A robot joint has its gearbox inside a cube-shaped cage. The plate wanted here joins the gearbox's front to three cage walls; the fourth side, toward +x, stays open so that the gearbox can slide in. Datum: the output axis.

- Behind it lies a bearing, 32 mm outside, with an inner ring 23.6 mm across. Retain the outer ring only. A 22 mm shaft collar turns through the plate.
- A second bearing, 55 mm outside, is centred at x = 45. Retain its outer ring, and centre a cap with a 52.6 mm spigot.
- Gearbox threads, M3: (0, ±27), (−27, 0), (67.3, ±22.3).
- Walls: outer faces at y = ±38 and x = −38, 1.52 mm thick, with mortises 5.2 x 2.1 mm at (−4.6, 38), (4.6, −38) and (−38, −4.6). They are soldered.
- Tilt of 10 N m, shared with a support 37 mm behind, puts 270 N in the plate's plane.
- 50 a year, indoors.

Both bearings are retained by hole size alone. A 27 mm bore covers the first one's outer ring yet clears its inner ring by 1.7 mm and the collar by 2.5 mm all round. A 53 mm hole overlaps the second ring by 1 mm and centres the cap with 0.2 mm of room around it.

The outline follows the gearbox, with ears for its five screws. Three arms run out to the walls. They are 34 mm wide at the root, so the side load spreads into the hub, and narrow to the walls' pads. Each ends in a tab 5 mm wide. If one tab takes all 270 N it shears at 270/(5 x 1.9) = 28 MPa.

The mortises suit 1.9 mm sheet. I use 6061-T6, laser-cut, tumbled and tinned for the solder. Toward +x there is no arm, which leaves the cage open.

The part in CadQuery (millimetres):

```python
"""Front plate."""

import math
import cadquery as cq

CELL = 76
HALF = CELL / 2
SHEET = 1.52
PLATE = 1.9
TAB_PLAY = 0.2
LUG_W = 8.8
LOCK_TAB = 5
LUG_AT = LUG_W / 2 + TAB_PLAY  # the tabs stand so far off the arms' middle lines, to meet the walls' mortises
M3_CLEAR = 3.4
NODE = 14
SPACER_NODE = 18
SPUR_M = 1.5
PINION_Z = 12
WHEEL_Z = 48
DRUM_X = SPUR_M * (PINION_Z + WHEEL_Z) / 2
HUB_R = 23
DRUM_R = 30
EAR_R = 4.2
HUB_EAR = 27
DRUM_EAR = 31.5
MAIN_OD = 32
CAP_SEAT = 53


def polar(r, degrees, x=0):
    return (x + r * math.cos(math.radians(degrees)), r * math.sin(math.radians(degrees)))


EARS = [(polar(HUB_EAR, a), a) for a in (90, 180, 270)] + [(polar(DRUM_EAR, a, DRUM_X), a) for a in (45, -45)]


def twin_outline(hub, drum):
    """The actuator's figure of eight: hub and drum, with a hollow waist."""
    return (
        cq.Workplane("XY")
        .circle(hub)
        .extrude(PLATE)
        .union(cq.Workplane("XY").center(DRUM_X, 0).circle(drum).extrude(PLATE))
        .edges("|Z")
        .filter(lambda e: abs(e.Center().y) > 1)
        .fillet(14)
    )


plate = twin_outline(HUB_R + 1.5, DRUM_R)

for (x, y), angle in EARS:
    ear = (
        cq.Workplane("XY")
        .transformed(offset=(x, y, 0), rotate=(0, 0, angle))
        .center(-3, 0)
        .slot2D(6 + 2 * EAR_R, 2 * EAR_R)
        .extrude(PLATE)
    )
    plate = plate.union(ear)

pad = (
    cq.Workplane("XY")
    .polyline([
        (16, -17),
        (HALF - SHEET, -NODE / 2),
        (HALF - SHEET, LUG_AT - LOCK_TAB / 2),
        (HALF, LUG_AT - LOCK_TAB / 2),
        (HALF, LUG_AT + LOCK_TAB / 2),
        (HALF - SHEET, LUG_AT + LOCK_TAB / 2),
        (HALF - SHEET, SPACER_NODE / 2),
        (16, 17),
    ])
    .close()
    .extrude(PLATE)
)
for angle in (90, 180, 270):
    plate = plate.union(pad.rotate((0, 0, 0), (0, 0, 1), angle))

openings = (
    cq.Workplane("XY")
    .circle((MAIN_OD - 5) / 2)
    .pushPoints([(DRUM_X, 0)])
    .circle(CAP_SEAT / 2)
    .extrude(PLATE)
)
screws = cq.Workplane("XY").pushPoints([at for at, _ in EARS]).circle(M3_CLEAR / 2).extrude(PLATE)

result = plate.cut(openings).cut(screws)
```
